On each side of an electrical cabinet a 60 mm fan blows through a 52 mm round opening in the 1.2 mm wall, and a cover outside has to keep falling screws and drips out of it without choking the air. Taking the fan's centre on the wall's outer face as datum, four M3 screws come through from inside at ±25, ±25 mm and stand 7 mm proud; the cover may take 80 mm of width, 100 mm of height and 30 mm of depth. It works indoors, and 400 are made a year.

Air has to turn and leave where nothing can fall in, so the hood is closed at the top, front and sides and open below. The top is as wide as the whole hood, 65 mm, and covers the side walls' upper ends. If it stopped short of their folds, a slit 1.7 mm wide, seen from above, would be left beside each side wall: an M3 screw couldn't pass, but drips could, and they would fall only 3.6 mm beside the opening. Under each end of the top a gap of up to 1.7 mm stays open to the side, where nothing falls straight in. A drip off the top's end may land on the side wall's edge below, but even on the wall's inner face it runs down 5.3 mm beside the opening. Its lower edge hangs 46 mm under the fan's centre, 20 mm below the opening. The way out is about 62 x 23 mm, or 1,400 mm². The fan's free ring, 52 mm outside and 26 mm at the hub, has 1,590 mm², and the hood's two returns cover some 270 of it, so the air is throttled by about a sixth.

It is one blank of 1.2 mm DC01, laser-cut, folded and powder-coated, 65 x 80 x 25 mm. At 400 a year a drawing die wouldn't pay. Each side wall ends in a return 12.5 mm wide that lies on the cabinet. Clinch nuts in these returns take the fan's own screws, so four screws hold both fan and hood, and no head shows outside.

The model, in FreeCAD:

```python
"""Vent hood. Covers a fan's opening, and breathes downward; the fan's screws hold its two returns."""

import FreeCAD as App
import Part
from FreeCAD import Vector
from math import sqrt

SKIN_T = 1.2
HOOD_L = 65
HOOD_H = 80
HOOD_D = 25
HOOD_DROP = 6
HOOD_RETURN = 12.5
FAN_HOLES = [(x, y) for x in (-25, 25) for y in (-25, 25)]
CLINCH = {3: (4.2, 6.3, 1.5), 4: (5.4, 7.9, 2), 5: (6.4, 8.7, 2)}  # shank, body, height


def rounded(xs, ys, zs, radius):
    """A box with its four edges along y rounded."""
    box = Part.makeBox(xs[1] - xs[0], ys[1] - ys[0], zs[1] - zs[0], Vector(xs[0], ys[0], zs[0]))
    return box.makeFillet(radius, [e for e in box.Edges if e.BoundBox.YLength > 1])


t = SKIN_T
side, low, high = HOOD_L / 2 - 2 * t, -HOOD_H / 2 - HOOD_DROP, HOOD_H / 2 - HOOD_DROP - 2 * t

# Roof, side walls and returns
ys = (low, high - 0.5)
hood = rounded((-HOOD_L / 2, HOOD_L / 2), ys, (0, HOOD_D), 2 * t)
hood = hood.cut(rounded((-HOOD_L / 2 + t, HOOD_L / 2 - t), (low - 5, high + 5), (t, HOOD_D - t), t))
gap = HOOD_L - 2 * HOOD_RETURN
hood = hood.cut(Part.makeBox(gap, high - low + 10, 2 * t, Vector(-gap / 2, low - 5, -t)))
strip = Part.makeBox(2 * side, 0.5, t, Vector(-side, high - 0.5, HOOD_D - t))

# covers the side walls' upper ends
x, hinge = -HOOD_L / 2, HOOD_D - 2 * t
outer, inner = high + 2 * t, high + t
k = sqrt(0.5)
p1, p2 = Vector(x, high, HOOD_D), Vector(x, outer, hinge)
p3, p4 = Vector(x, outer, 0), Vector(x, inner, 0)
p5, p6 = Vector(x, inner, hinge), Vector(x, high, HOOD_D - t)
profile = Part.Wire([
    Part.Arc(p1, Vector(x, high + 2 * t * k, hinge + 2 * t * k), p2).toShape(),
    Part.LineSegment(p2, p3).toShape(),
    Part.LineSegment(p3, p4).toShape(),
    Part.LineSegment(p4, p5).toShape(),
    Part.Arc(p5, Vector(x, high + t * k, hinge + t * k), p6).toShape(),
    Part.LineSegment(p6, p1).toShape(),
])
end_wall = Part.Face(profile).extrude(Vector(HOOD_L, 0, 0))

hood = hood.multiFuse([strip, end_wall]).removeSplitter()
for x, y in FAN_HOLES:
    hood = hood.cut(Part.makeCylinder(CLINCH[3][0] / 2, 3 * t, Vector(x, y, -t)))

result = hood
Part.show(result)
```
